- Decorative band over the top of a toy robot's helmet, from ear to ear. It also hides the joint between the helmet's halves.
- Datum: the helmet's centre; x left, y rearward, z up, mm.
- Helmet: a ball of radius 29.4, joint at y 0.
- Fixing point: a hole 3.6 across, about 3 long and open below, parallel to z, at x 0, y 3.6, in the rear half only.
- Ear caps: round, 16 across, axis along x at z -2. They stand out of the ball.
- A helmet panel, 0.45 high, lies forward of y -4 and below z 24.8.
- Two small moulding stubs, under 0.5 high, stand on the ball within 1.5 of its top.
- It goes on last, straight down, and must resist a child's fingernails.
- Wanted: 200,000 a year.

The band has to drop straight onto a ball, and the mould has to release it the same way. So its ends stop at z 3, just above the ball's widest place, and the ABS moulding lifts off its core with no side action.

It is 12 mm wide and 1.2 mm thick, with an inner radius 0.08 mm larger than the helmet's. Each end is cut out to a 16.3 mm circle round the ear cap. One 3.45 mm peg enters the hole and is bonded there, which leaves no edge screw to pick at. But the peg holds only the top: with nothing more, about 1 N under an end would spring it 2 to 3 mm off the ball, and a fingernail could pry it up. So each end is bonded too, to the helmet's rear half, with gap-filling ABS cement: a line 10 mm long and 0.7 mm thick, laid inside the band at y 4, from 3 mm above the ear cutout upward. The ends are held against the ball until it grips. In the 0.08 mm gap the line spreads to about 5 mm, short of the helmet's joint and of the band's edges. A fingernail's 10 N under an end's front corner, 8 mm forward of the line and 8 mm below its middle, then loads the cement to 10 / 50 + 6 x 80 / (10 x 5²) + 6 x 80 / (5 x 10²) = 3.1 MPa; dry, it holds about 5.

On top sits a crest 14 mm wide and 1 mm higher, from y -13.5 to 9. Its underside stays above z 25 and so clears the raised panel. Three grooves across the crest and ten shallow ones down the sides are decoration. A pocket 0.5 mm deep under the top clears the moulding stubs, which would otherwise hold the band off the ball.

The part in CadQuery (millimetres):

```python
"""Headband."""

import math
import cadquery as cq

SIDES = (1, -1)
DRAFT = 1
PLAY = 0.15
PLUG_D = 3.6
GATE_SINK, GATE_ROOM = 0.5, 3.2  # depth and width of the flat or pocket that keeps a gate's vestige off the next piece
HELMET_R, BAND_T, HEADBAND_Y = 29.4, 1.2, (-4, 8)
EAR_D = 16
EAR_Z = -2
CREST, CREST_RIBS, BAND_RUNGS = (7, -13.5, 9), (-10, -7, -4), (11, 13.2, 15.4, 17.6, 19.8)  # crest: half width, front, rear
BAND_PLUG = (0, 3.6)


def ball(radius):
    return cq.Workplane("XZ").sphere(radius)


half, front, rear = CREST
inner, outer = HELMET_R + 0.08, HELMET_R + 0.08 + BAND_T

# each end is cemented to the helmet's rear half
band = (
    cq.Workplane("XY", origin=(0, sum(HEADBAND_Y) / 2, 3))
    .rect(66, HEADBAND_Y[1] - HEADBAND_Y[0])
    .extrude(30, taper=DRAFT)
    .intersect(ball(outer))
)
crest = (
    cq.Workplane("XY", origin=(0, (front + rear) / 2, 22))
    .placeSketch(cq.Sketch().rect(2 * half, rear - front).vertices().fillet(1.5))
    .extrude(11, taper=DRAFT)
    .intersect(ball(outer + 1))
)
ribs = (
    cq.Workplane("XY", origin=(0, 0, 24))
    .pushPoints([(0, y) for y in CREST_RIBS])
    .rect(2 * (half - 1.3), 1)
    .extrude(9)
    .cut(ball(outer + 0.55))
)
rungs = (
    cq.Workplane("XY", origin=(0, 0, 18))
    .pushPoints([(hand * x, 2) for x in BAND_RUNGS for hand in SIDES])
    .rect(1, 4)
    .extrude(15)
    .cut(ball(outer - 0.25))
)
ears = cq.Workplane("YZ", origin=(0, 0, EAR_Z)).circle((EAR_D + 0.3) / 2).extrude(35, both=True)

# over the helmet's gates
gate_depth = GATE_SINK + 1
gate = cq.Workplane(
    obj=cq.Solid.makeCone(
        GATE_ROOM / 2 + gate_depth * math.tan(math.radians(DRAFT)),
        GATE_ROOM / 2,
        gate_depth,
        cq.Vector(0, 0, inner - 1),
        cq.Vector(0, 0, 1),
    )
)

# a moulded pin with a lead-in, d across at its tip
d, tip, root = PLUG_D - PLAY, HELMET_R - 3.6, inner + 0.5
plug = (
    cq.Workplane("XZ", origin=(*BAND_PLUG, 0))
    .polyline([
        (0, tip),
        (d / 2 - 0.3, tip),
        (d / 2, tip + 0.3),
        (d / 2 + (root - tip) * math.tan(math.radians(0.6)), root),
        (0, root),
    ])
    .close()
    .revolve(360, (0, 0, 0), (0, 1, 0))
)

result = (
    band.union(crest)
    .cut(ribs)
    .cut(rungs)
    .cut(ball(inner))
    .cut(ears)
    .cut(gate)
    .union(plug)
)
```
